Under a motor's cable cover, something must support two jackets from below and keep four 1.8 mm phase leads off the edges of an aluminium notch. With z = 0 at the cover's seat and x = 0 at its cable end, the casting offers a rebate 22 mm wide and 1.5 mm deep, centred on y = 0, and in it a notch 12 mm wide, centred on y = 3.5, that runs from x = -0.5 to 17 and has 3 mm corners at its far end. The notch goes right through the wall, whose inner edge lies 4 mm below the seat at the near end and 4.9 mm at the far end. The cover presses down at x = 0 to 2 and 5 to 6.8 on a 7 mm cable (y = 4.4, centre 4.2 mm up) and a 7.5 mm one (y = -4.4, 4.4 mm up), with a slotted rubber seal between. Each cable may be pulled with 100 N, the leads are already soldered at both ends, and 20,000 are made a year.

Leads that are soldered at both ends can't be threaded through a hole. The frame that lines the notch therefore has a 2.2 mm slit in one side, and the part hooks round the 1.8 mm leads. The frame has 1 mm walls and fits the notch with 0.1 mm of play. It reaches 4 mm down at the near end, and 5.5 mm from x = 10 to its far end, where the leads pass. With 4 mm there, up to 0.9 mm of bare aluminium would stand beyond the frame, and a lead drawn tight to the side would rub on its edge; with 5.5 mm the plastic stands 0.6 mm beyond the aluminium. The deeper part starts no nearer than x = 10, which keeps it 1 mm clear of the winding's end insulator.

A plate 21.8 mm wide and 1.5 mm thick lies in the rebate and bridges the notch, so the clamp has a firm base. On it stand cradles exactly under the cover's two pressing edges. Each bites 0.7 mm into its jacket from below, and their outer edges are flared. Between the cradles, pads 4 mm wide and 1 mm high close the slots of the rubber seal.

It is moulded in PA6-GF30, which insulates the leads from the metal and is stiff enough to clamp. The two-plate mould parts at the plate's upper face. From there the upright faces have 1° of draft, up and down, without which the glass-filled nylon would drag in the mould. It is taken off the plastic, about 0.1 mm over 5.5 mm, so the frame's walls thin from 1 mm to 0.8 mm at their deepest edge.

CAD program (CadQuery, mm):

```python
"""Cable saddle. The lower half of the clamp. Its plate bridges the casting's notch, and its frame lines the notch round the phase leads, which go in by a slit."""

from math import radians, tan
import cadquery as cq

STACK_X, STACK_L, REAR_BELL_L = 17, 112, 19  # along the motor: the stator's start and length, and the length of the notched casting behind it
STACK_END = STACK_X + STACK_L
COVER_X = STACK_END + REAR_BELL_L
REAR_WALL = 1.5
LEAD_NOTCH_Y = 3.5
LEAD_NOTCH_W = 12
LEAD_NOTCH_R = 3
BLOCK_X = 129.5
BLOCK_WALL = 2
BLOCK_RIB_X = 5
BLOCK_RIB_T = 1.8
CLAMP_BITE, CLAMP_MOUTH, CABLE_PLAY, CRADLE_H, PAD_W, PAD_H = 0.7, 0.5, 0.3, 2.6, 4, 1
REBATE_W, SADDLE_T, SADDLE_DEPTH, SADDLE_WALL, SADDLE_PLAY, SADDLE_SLIT = 22, 1.5, 4, 1, 0.1, 2.2
LINING_X, LINING_DEPTH = 10, 5.5  # from there on the frame is deeper, as the leads pass and the notch's edge lies up to 4.9 down
DRAFT = 1  # on the upright faces, up and down from the mould's parting at z = 0
POWER_D = 7
SIGNAL_D = 7.5
POWER_H, SIGNAL_H = 4.2, 4.4  # the jackets lie beside the body, not in it
CABLE_Y = 4.4


def slope(height, angle):
    return height * tan(radians(angle))


BLOCK_CABLES = [(CABLE_Y, POWER_H, POWER_D), (-CABLE_Y, SIGNAL_H, SIGNAL_D)]
CLAMP_END = BLOCK_RIB_X + BLOCK_RIB_T


def bell_mouth(y, height, d):
    """Eases the clamp's outer edge, where the jacket leaves it."""
    r = d / 2 - (CLAMP_BITE - CLAMP_MOUTH)
    depth = 2 * CLAMP_MOUTH
    return cq.Workplane(obj=cq.Solid.makeCone(r, r - slope(depth, 45), depth, cq.Vector(0, y, height), cq.Vector(1, 0, 0)))


front, back = STACK_END - BLOCK_X + SADDLE_PLAY, COVER_X - REAR_WALL - BLOCK_X - SADDLE_PLAY
half, radius = LEAD_NOTCH_W / 2 - SADDLE_PLAY, LEAD_NOTCH_R - SADDLE_PLAY
lean, pocket_lean = slope(LINING_DEPTH, DRAFT), slope(SADDLE_DEPTH - SADDLE_T, DRAFT)


def room(start, end, wall, corner, z):
    left, right = LEAD_NOTCH_Y - half + wall, LEAD_NOTCH_Y + half - wall
    return (
        cq.Workplane("XY", origin=(0, 0, z))
        .moveTo(start, left)
        .lineTo(end - corner, left)
        .tangentArcPoint((corner, corner))
        .lineTo(end, right - corner)
        .tangentArcPoint((-corner, corner))
        .lineTo(start, right)
        .close()
    )


def hung(outline, depth):
    """From an outline at z = 0 downward, narrowing by the draft."""
    return outline.extrude(depth, taper=DRAFT).mirror("XY")


part = hung(room(front, back, 0, radius, 0), LINING_DEPTH)

# the near end is less deep
part = part.cut(
    cq.Workplane("XZ")
    .polyline([
        (-LINING_X, -2 * SADDLE_DEPTH),
        (LINING_X + slope(SADDLE_DEPTH, DRAFT), -2 * SADDLE_DEPTH),
        (LINING_X, -SADDLE_DEPTH),
        (-LINING_X, -SADDLE_DEPTH),
    ])
    .close()
    .extrude(REBATE_W, both=True)
)

edge = REBATE_W / 2 - SADDLE_PLAY
plate = cq.Workplane("XY").moveTo((front + CLAMP_END) / 2, 0).rect(CLAMP_END - front, 2 * edge)
part = part.union(hung(plate, SADDLE_T))

part = part.cut(
    room(CLAMP_END - lean, back - SADDLE_WALL + lean, SADDLE_WALL - lean, radius - SADDLE_WALL + lean, -LINING_DEPTH)
    .extrude(LINING_DEPTH, taper=DRAFT)
)
part = part.cut(
    cq.Workplane("XY", origin=(0, 0, -SADDLE_DEPTH))
    .moveTo((BLOCK_WALL + BLOCK_RIB_X) / 2, LEAD_NOTCH_Y)
    .rect(BLOCK_RIB_X - BLOCK_WALL + 2 * pocket_lean, 2 * (half - SADDLE_WALL + pocket_lean))
    .extrude(SADDLE_DEPTH - SADDLE_T, taper=DRAFT)
)

slit_end = CLAMP_END + SADDLE_SLIT
part = part.cut(
    cq.Workplane("XZ", origin=(0, LEAD_NOTCH_Y - half, 0))
    .polyline([
        (CLAMP_END - lean, -LINING_DEPTH),
        (slit_end + lean, -LINING_DEPTH),
        (slit_end, 0),
        (CLAMP_END, 0),
    ])
    .close()
    .extrude(1.5 * SADDLE_WALL, both=True)
)

for y, height, d in BLOCK_CABLES:
    cradles = (
        cq.Workplane("XY")
        .moveTo(BLOCK_WALL / 2, y)
        .rect(BLOCK_WALL, d)
        .moveTo((BLOCK_RIB_X + CLAMP_END) / 2, y)
        .rect(BLOCK_RIB_T, d)
        .extrude(CRADLE_H, taper=DRAFT)
    )
    cable = (
        cq.Workplane("YZ", origin=(0, y, height + CLAMP_BITE + CABLE_PLAY / 2))
        .circle((d + CABLE_PLAY) / 2)
        .extrude(CLAMP_END, both=True)
    )
    part = part.union(cradles.cut(cable).cut(bell_mouth(y, height, d)))

    # the pad runs on into both cradles
    pad = (
        cq.Workplane("XY")
        .moveTo((BLOCK_WALL + BLOCK_RIB_X) / 2, y)
        .rect(BLOCK_RIB_X, PAD_W)
        .extrude(PAD_H, taper=DRAFT)
    )
    part = part.union(pad)

result = part
```
